On the shin of a wearable leg seat, the wearer's thumb moves a latch that holds the knee straight. This part is the piece he touches. The locking piece sits behind the wall and is screwed to it.

- Recess in the glass-filled polyamide wall: 22 mm wide, 34 mm high, 2 mm deep. Heights count from its lower edge.
- The wall under the recess is 3.5 mm thick. A slot 6 mm wide runs through it from 11.8 to 22.9 mm.
- Travel is 4.5 mm upward, stopped by the recess. The slot must stay covered.
- The locking piece has a socket 5.5 mm across and 1.6 mm deep, at 15.5 mm when the latch is down. Its front face must lie 0.3 mm behind the wall.
- A 2.2 × 8 mm thread-forming screw comes from behind, with its head seated 7.2 mm behind the recess floor.
- It is worked with a gloved thumb, dry and in dust.
- 40,000 a year.

Acetal slides dry on polyamide and takes a thread-forming screw, and the piece moulds in one shot with its grip ribs.

The plate is 21.6 mm wide, 2 mm thick and 29.5 mm high. It lies flush in the recess, its height leaves exactly the 4.5 mm of travel, and it covers the slot at both ends.

A boss 5.4 mm across reaches 5.4 mm back: through the 3.5 mm wall, across the 0.3 mm gap and 1.6 mm into the socket. It bottoms there, so tightening the screw cannot clamp the wall, and the 0.3 mm of play is moulded in.

The pilot hole is 1.76 mm across. It runs on into the plate, and the middle thumb rib stands over its end, which leaves 1.8 mm of plastic in front. The upper rib is the big one, 8 mm wide and 2.4 mm high, for a gloved thumb. Two ribs of 3 by 1.2 mm lie below it.

The part in FreeCAD (millimetres):

```python
"""Latch slide.

x points out of the wall, z up along it, and y = 0 is the middle of the recess. The origin lies on the knee's axis,
55 above the recess's lower edge and 14 behind its floor. The bolt is the locking piece behind the wall."""

import math
import FreeCAD as App
import Part
from FreeCAD import Vector

DRAFT = 0.6
PLAY = 0.2  # a side, in moulded guides
CHEEK_R = 16
FRONT_WALL = 5.5
BAR_LOW = -21
RECESS_W, RECESS_LOW, RECESS_DEPTH = 22, -55, 2
LATCH_TRAVEL, LATCH_SCREW_Z, LATCH_BOSS = 4.5, -39.5, 5.4  # screw and boss
LATCH_PLAY = 0.3  # slide and bolt, screwed together, leave the wall between them so much room
THUMB_RIBS = [(-31.5, 8, 2.4), (-39.5, 3, 1.2), (-44.5, 3, 1.2)]  # place, width, height
BOLT_T = 3.4
BOLT_SOCKET = 1.6
SCREW_D, SCREW_L = 2.2, 8


def tan(a):
    return math.tan(math.radians(a))


BOLT_X = CHEEK_R - FRONT_WALL - LATCH_PLAY  # the bolt's face toward the wall


def pad_of(width, height, radius, x, z):
    """A rounded rectangle across x, its middle at height z."""
    y_mid, z_mid = width / 2 - radius, height / 2 - radius
    arcs = []
    for start, sy, sz in [(0, 1, 1), (90, -1, 1), (180, -1, -1), (270, 1, -1)]:
        centre = Vector(x, sy * y_mid, z + sz * z_mid)
        angles = [math.radians(start + a) for a in (0, 45, 90)]
        arcs.append([centre + Vector(0, radius * math.cos(a), radius * math.sin(a)) for a in angles])
    edges = []
    for i, points in enumerate(arcs):
        edges.append(Part.Arc(*points).toShape())
        edges.append(Part.makeLine(points[2], arcs[(i + 1) % 4][0]))
    return Part.Wire(edges)


def tapered(width, height, radius, x, z, depth, taper):
    """A rounded pad that rises along x from its full size."""
    inset = depth * tan(taper)
    base = pad_of(width, height, radius, x, z)
    end = pad_of(width - 2 * inset, height - 2 * inset, radius - inset, x + depth, z)
    return Part.makeLoft([base, end], True, True)


def rod(d, start, end, taper=0):
    """A pin, boss or cored hole, d across at its start."""
    way = end - start
    if taper:
        return Part.makeCone(d / 2, d / 2 - way.Length * tan(taper), way.Length, start, way)
    return Part.makeCylinder(d / 2, way.Length, start, way)


top, low, back = BAR_LOW - LATCH_TRAVEL, RECESS_LOW, CHEEK_R - RECESS_DEPTH
slide = tapered(RECESS_W - 2 * PLAY, top - low, 0.8, back, (top + low) / 2, RECESS_DEPTH, 1)
ribs = [tapered(RECESS_W - 4, width, 1.2, CHEEK_R, z, height, 25) for z, width, height in THUMB_RIBS]
boss_end = Vector(BOLT_X - BOLT_SOCKET, 0, LATCH_SCREW_Z)
boss = rod(LATCH_BOSS, Vector(back, 0, LATCH_SCREW_Z), boss_end, DRAFT)
slide = slide.multiFuse(ribs + [boss]).removeSplitter()
slide = slide.cut(rod(0.8 * SCREW_D, boss_end, Vector(BOLT_X - BOLT_T + SCREW_L + 0.6, 0, LATCH_SCREW_Z)))

result = slide
Part.show(result)
```
